We need the conductor that takes one pole's current from the flexible braids down to the lower busbar: 1600 A continuously, in a closed case. Datum: the point midway between the busbar bolts, on the conductor's rear face; heights go up.

- Busbar 50 mm wide, on a plane 15.9 mm in front of the datum; two M10 bolts at ±12.5 mm, height 0.
- A current sensor slips on from the top and fills heights 17 to 45. Its window is 38.6 × 16.5 mm.
- Braid end, 45 mm wide, clamped at heights 47 to 73 by two M8 bolts at ±11 mm, height 61.
- A 4.8 mm screw into the case at height 51, in the middle.
- The case leaves 51.4 mm of width and 14 mm below the datum, and steadies the sides at heights 15 and 61.

In a short circuit the busbar pulls sideways with 3,600 N. Yearly need: 30,000.

The busbar wants a wide face and the sensor a narrow neck, so this is a flat bar with a step. ETP copper comes as 50.8 × 15.875 mm stock, which suits the busbar and needs no machining on its faces. It is sawn to 83 mm and drilled, and only the neck's flanks and one edge are milled.

The neck is 38 mm wide, 0.6 mm less than the window, and stays so up to the top end, because the sensor has to pass over it. Its section is 603 mm², or 2.7 A/mm². A radius of 7 mm leads into the wide foot and ends at height 17, where the sensor begins.

The side pull bends the neck's root with 3,600 × 17 = 61 N·m. That gives 16 MPa, which is little for copper.

Holes are 11 mm for the M10 bolts, 9 mm for the M8 and 5.5 mm for the screw. The lower front edge has a 1 mm chamfer. Silver plating, 5 µm, keeps the two bolted joints from oxidising.

CAD program (CadQuery, mm):

```python
"""Lower terminal. Silver-plated copper bar, necked to pass the current sensor"""

import cadquery as cq

SIDES = (-1, 1)
CASE_CLEAR = 5.5
BAR_W, BAR_T, BAR_CHAMFER = 50.8, 15.875, 1
NECK_W, NECK_R, NECK_Z = 38, 7, 31
BAR_END = 4  # from the top and bottom of the case
BOLT_X, BOLT_IN, BOLT_HOLE = (-12.5, 12.5), 14, 11  # busbar face: two M10 at 25, ISO 273 holes
LOWER_SCREW_Z, BAR_SCREW_X = 65, (-11, 11)
LAP_Z = (61, 87)
LAP_BOLT_Z = 75
LAP_HOLE = 9

bar = (
    cq.Workplane("XZ", origin=(0, 0, BAR_END - BOLT_IN))
    .rect(BAR_W, LAP_Z[1] - BAR_END, centered=(True, False))
    .extrude(BAR_T)
    .faces("<Z")
    .edges("<Y")
    .chamfer(BAR_CHAMFER)
)

neck_bottom = NECK_Z - NECK_R - BOLT_IN
for side in SIDES:
    pocket = (
        cq.Workplane("XZ")
        .center(side * (NECK_W / 2 + BAR_W) / 2, (neck_bottom + LAP_Z[1]) / 2)
        .rect(BAR_W - NECK_W / 2, LAP_Z[1] - neck_bottom)
        .extrude(BAR_T)
        .edges("|Y")
        .fillet(NECK_R)
    )
    bar = bar.cut(pocket)

result = (
    bar.copyWorkplane(cq.Workplane("XZ", origin=(0, -BAR_T, 0)))
    .pushPoints([(x, 0) for x in BOLT_X])
    .hole(BOLT_HOLE)
    .pushPoints([(0, LOWER_SCREW_Z - BOLT_IN)])
    .hole(CASE_CLEAR)
    .pushPoints([(x, LAP_BOLT_Z - BOLT_IN) for x in BAR_SCREW_X])
    .hole(LAP_HOLE)
)
```
